A carriage carries an upright plate with a lift on it. This piece braces the upright's right edge to the carriage. Datum: its lower rear corner, in the plane of its screws.

- Carriage plate below: M6 screws come up 22 and 92 mm forward; a 6 mm dowel stands 10 mm proud at 57 mm forward.
- Upright behind: M6 screws come forward at heights 45, 165 and 280 mm.
- A cable chain's arm lies against the outer face, 7.5 mm outside the screw plane. Two M5 screws reach it from inside, 61.5 and 73.5 mm forward and 97 mm up.
- Four 4 mm air tubes pass through sideways in a snap-in bush of 22 mm, 62 mm forward and 26 mm up.
- Load: 15 Nm fore and aft at the foot when the carriage meets its stop.
- Room: 123 mm forward. There begins the counterbore of a screw that holds the carriage plate to its guide; it must stay open from above.
- Dry laboratory; one a year.

Stiffness and room for threads decide this piece, not strength. The two foot screws stand 70 mm apart, so 15 Nm puts only 15 / 0.07 = 214 N on one of them.

I mill it from 15 mm aluminium 6061-T6 plate. That leaves 4.5 mm beside each M6 thread in the edges. The foot is 112 mm long, to reach past the front screw. The height is 304 mm, just above the top screw. The front edge slopes back to 35 mm at the top, because the bending moment falls with height.

The M6 threads are 14 mm deep. The dowel hole is 6.03 mm, so the cheek slips on. One dowel sets its place but not its angle, so the foot screws are tightened only after the upright's screws have drawn the back edge flat. The bush's hole has a 0.5 mm lead-in on the inner side, where the bush goes in. The M5 heads sink 5.5 mm into the inner face. Back edge and foot are tapped in set-ups of their own, with the plate standing.

CAD program (CadQuery, mm):

```python
"""Right cheek."""

import cadquery as cq

PITCH = {3: 0.5, 4: 0.7, 5: 0.8, 6: 1, 8: 1.25}
CLEARANCE = {3: 3.4, 4: 4.5, 5: 5.5, 6: 6.6}
COUNTERBORE = {3: 6.5, 4: 8, 5: 9.5, 6: 11}
EASY = 0.03
LEAD_IN = 0.5
CHEEK_T, CHEEK_H, CHEEK_FOOT, CHEEK_TOP = 15, 304, 112, 35
CHEEK_SCREW_Y, CHEEK_DOWEL_Y, CHEEK_SCREW_Z = (-92, -22), -57, (45, 165, 280)
CHEEK_HOLE_D, CHEEK_HOLE = 22, (-62, 26)
ARM_Y = -80
ARM_Z = (90, 104)
ARM_SCREW_Y = (6.5, 18.5)


def drill(body, plane, d, points, depth):
    """Round holes from the plane along its normal."""
    return body.cut(plane.pushPoints(points).circle(d / 2).extrude(depth))


def pin_hole(body, d, y, depth):
    """A blind reamed hole that ends in the drill's point."""
    pin = (
        cq.Workplane("XZ", origin=(0, y, 0))
        .polyline([(0, 0), (d / 2, 0), (d / 2, depth), (0, depth + 0.3 * d)])
        .close()
        .revolve(360, (0, 0), (0, 1))
    )
    return body.cut(pin)


def tap(body, plane, m, points, depth):
    """A blind thread over its deeper tap hole."""
    body = drill(body, plane, m, points, depth)
    return drill(body, plane, round(m - PITCH[m], 1), points, depth + 2.5 * PITCH[m])


def counterbore(body, plane, m, points, through):
    body = drill(body, plane, CLEARANCE[m], points, through)
    return drill(body, plane, COUNTERBORE[m], points, m + 0.5)


ARM_SCREWS = [(ARM_Y + y, sum(ARM_Z) / 2) for y in ARM_SCREW_Y]

foot = cq.Workplane("XY")
back = cq.Workplane("XZ")
side = cq.Workplane("YZ", origin=(-CHEEK_T / 2, 0, 0))

cheek = (
    side.polyline([(0, 0), (0, CHEEK_H), (-CHEEK_TOP, CHEEK_H), (-CHEEK_FOOT, 0)])
    .close()
    .extrude(CHEEK_T)
)

# A seat with its lead-in.
cheek = drill(cheek, side, CHEEK_HOLE_D, [CHEEK_HOLE], CHEEK_T)
cheek = cheek.faces("<X").edges("%CIRCLE").chamfer(LEAD_IN)

cheek = tap(cheek, foot, 6, [(0, y) for y in CHEEK_SCREW_Y], 14)
cheek = pin_hole(cheek, 6 + EASY, CHEEK_DOWEL_Y, 11)
cheek = tap(cheek, back, 6, [(0, z) for z in CHEEK_SCREW_Z], 14)
cheek = counterbore(cheek, side, 5, ARM_SCREWS, CHEEK_T)

result = cheek
```
